- Job: the deck of a small toy's swinging cradle. It carries a motor above, a battery holder below and an upright figure in front.
- Datum: middle of the top face, directly under the wheel axle; x to the right, y to the rear.
- Side plates: inner faces at x = ±34. Each has two mortises 8.2 × 2.5 mm, 2.5 mm deep, at y = ±9.
- Figure: a 2.5 mm board with its back at y = −17. Its foot has tenons 14 mm wide in the middle and 5.2 mm wide at x = ±11.9.
- Motor: stands on two tenons 8 × 2.5 mm, at x = 12.75 and −14.75, y = 0.5. Both enter at once.
- Two 1.2 mm leads come up from below at the rear, near x = −28.
- Fastener in the kit: washer-head tapping screw 2.3 × 7 mm, driven from outside. From below, two go up through the figure's middle slot into its tenon, and two go through the battery holder and the motor's slots into the motor's tenons.
- Load: the 106 g toy is lifted by the figure, 1.04 N.
- 20,000 a year, used indoors.

Everything here is an outline with slots, so I cut it by laser from 2.5 mm plywood, with no tool to pay for.

The deck is 68 × 36 mm. The figure's slot reaches y = −19.5, beyond the front edge at −18, so the middle steps forward by 6 mm and leaves at least 3.5 mm of wood in front of the slots.

Each side has two tenons 8 mm wide. They are 2.2 mm long, 0.3 mm short of the plate's outer face, so a screw pulls the shoulder tight. A slit 1.6 mm wide takes the screw's thread and runs 5 mm past the shoulder, since the screw reaches 4.5 mm.

The figure's slots are snug across the board. The motor's two slots are 0.4 mm wider than the sheet, because both tenons must drop in together. A round-ended notch, 4.5 mm wide and 4 mm deep, lets both leads be laid in from the rear edge.

The model, in CadQuery:

```python
"""Floor. Its underside lies on z = 0; the brief's datum, the top face, is at z = PLY."""

import cadquery as cq

PLY = 2.5  # the shop sets this to each batch of sheet as measured, so that the mortises stay snug
TENON = 8
TENON_L = PLY - 0.3  # ends under the face, so that the screw pulls the shoulder home
MORTISE_PLAY = 0.2  # along the mortise; across it the sheet is snug
SLIT_W, SLIT_L = 1.6, 7.5
LEAD_IN = 0.3
MOTOR_L = 25
MOTOR_X = 11.5  # front of the can
PLATE_GAP = 68
CRADLE_W = 36
FLOOR_TENON_Y = 9
APRON, APRON_W, APRON_ROOT_W, APRON_R = 6, 30, 43, 7  # the floor's step for the figure
LEAD_WAY_W, LEAD_WAY_L, LEAD_WAY_X = 4.5, 4, -28  # both leads are laid into this notch in the floor's rear edge
SUPPORT_PLAY = 0.4  # across each mortise, so that both tenons drop in at once
REAR_SUPPORT_X = MOTOR_X - MOTOR_L - PLY  # its outer face
FIGURE_Y = -17  # its back
FIGURE_TENON = 14
HEEL_X, HEEL_W = 11.9, 5.2  # a plain tenon under each corner of the foot
HOLDER_Y = 0.5


def both_halves(corners):
    """The corners of a right half, from the bottom up, and their mirror images."""
    return corners + [(-x, y) for x, y in reversed(corners)]


HOLDER_SCREWS = [MOTOR_X + PLY / 2, REAR_SUPPORT_X + PLY / 2]  # one under each motor support

front = -CRADLE_W / 2
apron_corners = cq.selectors.BoxSelector(
    (-APRON_ROOT_W / 2 - 1, front - APRON - 1, -1),
    (APRON_ROOT_W / 2 + 1, front + 1, PLY + 1),
)
outline = (
    cq.Workplane("XY")
    .polyline(both_halves([(APRON_W / 2, front - APRON), (APRON_ROOT_W / 2, front),
                           (PLATE_GAP / 2, front), (PLATE_GAP / 2, CRADLE_W / 2)]))
    .close()
    .extrude(PLY)
    .edges("|Z")
    .edges(apron_corners)
    .fillet(APRON_R)
)

tenons = (
    cq.Workplane("XY")
    .pushPoints([(PLATE_GAP / 2, y) for y in (-FLOOR_TENON_Y, FLOOR_TENON_Y)])
    .box(TENON_L, TENON, PLY, centered=(False, True, False))
    .edges("|Z and >X")
    .chamfer(LEAD_IN)
    .mirror("YZ", union=True)
)

floor = (
    outline.union(tenons)
    # the slits that the screws cut into
    .rarray(PLATE_GAP + 2 * PLY - SLIT_L, 2 * FLOOR_TENON_Y, 2, 2)
    .rect(SLIT_L, SLIT_W)
    .cutBlind(PLY)
    # mortises for the figure and its heels
    .pushPoints([(0, FIGURE_Y - PLY / 2)])
    .rect(FIGURE_TENON + MORTISE_PLAY, PLY)
    .cutBlind(PLY)
    .pushPoints([(x, FIGURE_Y - PLY / 2) for x in (-HEEL_X, HEEL_X)])
    .rect(HEEL_W + MORTISE_PLAY, PLY)
    .cutBlind(PLY)
    # mortises for the motor supports
    .pushPoints([(x, HOLDER_Y) for x in HOLDER_SCREWS])
    .rect(PLY + SUPPORT_PLAY, TENON + MORTISE_PLAY)
    .cutBlind(PLY)
    # notch for the leads
    .pushPoints([(LEAD_WAY_X, CRADLE_W / 2)])
    .slot2D(2 * LEAD_WAY_L, LEAD_WAY_W, 90)
    .cutBlind(PLY)
)

result = floor
```
